We need ballast to hold a small pool-floor robot down. There are two per robot, 100,000 a year. Each must pull with at least 1.3 N under water.

It lies in the plastic tub on two cross ribs, 20 mm either side of a central boss. Take the rib tops as datum. The boss is 8.6 mm across there, tapers to 8.3 mm and ends 9.8 mm higher, with a cored hole for a 4.2 mm screw. Under the screw's head goes a plastic washer, 18 mm across and 2 mm thick, so that no metal touches the part. Raised rib ends leave 35.6 mm across the seat, opening slightly upward. Lengthwise there is 35 mm free each way from the boss. Space above the part is dirt chamber, so keep it low.

It stays in chlorinated water for hours, then dries in the sun. It must not rattle, or stain the pool with rust.

Steel gives the weight in little height. The block is 65 × 35 × 10 mm with a 9.5 mm hole, about 21.7 cm³. Under water it pulls 21.7 × (7.85 − 1) = 149 g, or 1.46 N, against the 1.3 N asked.

A plain block can be sawn from cold-drawn flat bar and drilled in a jig, so it needs no casting pattern. Hot-rolled bar won't do: it may be 0.75 mm too wide, and would jam between the rib ends. The 35 mm width drops between them with about 0.3 mm each side bare and about half that once coated, and 65 mm stays inside the free length.

The bar is mild steel S235, hot-dip galvanised and then powder-coated. Its twelve outer edges have a 2 mm radius and the hole's rims 1 mm, because a coat thins over a sharp edge. With only the four long edges rounded, the block could rust at the sawn ends and the hole, and stain the pool. A radius cutter rounds the ends after sawing and the rims after drilling. The 1 mm at the rims still leaves the washer a flat ring about 3 mm wide to press on. The hole clears the boss by 0.45 mm all round at the seat, which leaves room for the coat. At 10 mm the bar stands 0.2 mm above the boss, so a screw and washer clamp the steel and not the boss.

The model, in CadQuery:

```python
"""Counterweight."""

import cadquery as cq

WEIGHT = (65, 35, 10)
WEIGHT_EDGE = 2
WEIGHT_HOLE = 9.5
WEIGHT_RIM = 1  # radius at both ends of the hole

weight = (
    cq.Workplane("XY")
    .box(*WEIGHT, centered=(True, True, False))
    .edges()
    .fillet(WEIGHT_EDGE)  # a coat thins over a sharp edge
    .faces(">Z")
    .workplane()
    .hole(WEIGHT_HOLE)
    .faces("<Z or >Z")
    .edges("%CIRCLE")
    .fillet(WEIGHT_RIM)  # the hole's rims
)

result = weight
```
